A vertical-shaft engine and an alternator, 45 kg together, must stand on a mower's flat deck with their belt drive beneath them, shielded but cooled; we build 300 a year. From the crankshaft's axis, the engine has M10 threads at 90 mm both ways and a 60 mm boss reaching 8 mm down; the alternator's axis is 247 mm to one side, its M10 bolts are 80 mm either side of that, and it needs at least 20 mm of travel to tighten the belt. A screw lug for that stands between them, 160 mm from the crankshaft. The 140 mm and 71 mm pulleys reach 36 mm below the mounting face, and the smaller one must drop in from above. Torque is 40 N m, with constant vibration and wet grass.

An upturned tray does both jobs: its top carries the machines and its sides guard the belt. I fold it on four sides from 4 mm S235, 670 x 260 mm, with open corners so that the folds do not collide.

It is 50 mm high, which leaves 14 mm from the pulleys down to the level of the deck and keeps the engine low. A 72 mm hole clears the engine's boss, and four 11 mm holes take its bolts. At 127 mm from the shaft, 40 N m puts only about 80 N on each.

The alternator's bolts run in slots that allow 30 mm of travel. Between them an 84 mm wide slot lets its pulley through anywhere along that path. Each long side has seven slots, 60 x 8 mm, to cool the belt; they are low enough to keep fingers out. The long sides stand on the deck for welding, and the short ones stop 4 mm above it.

The model, in CadQuery:

```python
"""Pedestal. Carries engine and alternator on z = 0, and guards the belt, which its slots cool."""

import cadquery as cq

PLATE = 4
CLEAR = {4: 4.5, 6: 6.6, 8: 9, 10: 11, 12: 13.5, 16: 17.5}
PEDESTAL_X, PEDESTAL_W, PEDESTAL_H, PEDESTAL_HOLE = 335, 260, 50, 72
BELT_VENT, BELT_VENTS, BELT_VENT_PITCH, BELT_VENT_DROP = (60, 8), 7, 85, 33
ENGINE_BOLT = 90
ALTERNATOR_PULLEY = 71
ALTERNATOR_X = 247
ALTERNATOR_EAR = 80
ALTERNATOR_SLIDE = 30


def folded(length, width, height, t):
    """Sheet folded down along both sides: it runs along x, with its top on z = 0."""
    outer = (
        cq.Workplane("XY", origin=(0, 0, -height))
        .box(length, width, height, centered=(True, True, False))
        .edges("|X and >Z")
        .fillet(2 * t)
    )
    inner = (
        cq.Workplane("XY", origin=(0, 0, -height))
        .box(length, width - 2 * t, height - t, centered=(True, True, False))
        .edges("|X and >Z")
        .fillet(t)
    )
    return outer.cut(inner)


half, corner = PEDESTAL_W / 2, 2.5 * PLATE
sides = folded(2 * (PEDESTAL_X - corner), PEDESTAL_W, PEDESTAL_H, PLATE)
ends = folded(2 * (half - corner), 2 * PEDESTAL_X, PEDESTAL_H - PLATE, PLATE).rotate((0, 0, 0), (0, 0, 1), 90)

pedestal = (
    sides.union(ends)
    .copyWorkplane(cq.Workplane("XY"))
    .circle(PEDESTAL_HOLE / 2)
    .rarray(2 * ENGINE_BOLT, 2 * ENGINE_BOLT, 2, 2)
    .circle(CLEAR[10] / 2)
    .pushPoints([(ALTERNATOR_X, 0)])
    .slot2D(ALTERNATOR_SLIDE + ALTERNATOR_PULLEY + 13, ALTERNATOR_PULLEY + 13)
    .pushPoints([(ALTERNATOR_X, -ALTERNATOR_EAR), (ALTERNATOR_X, ALTERNATOR_EAR)])
    .slot2D(ALTERNATOR_SLIDE + CLEAR[10], CLEAR[10])
    .cutBlind(-PLATE)
)

vents = (
    cq.Workplane("XZ", origin=(0, 0, -BELT_VENT_DROP))
    .rarray(BELT_VENT_PITCH, 1, BELT_VENTS, 1)
    .slot2D(*BELT_VENT)
    .extrude(half, both=True)
)

result = pedestal.cut(vents)
```
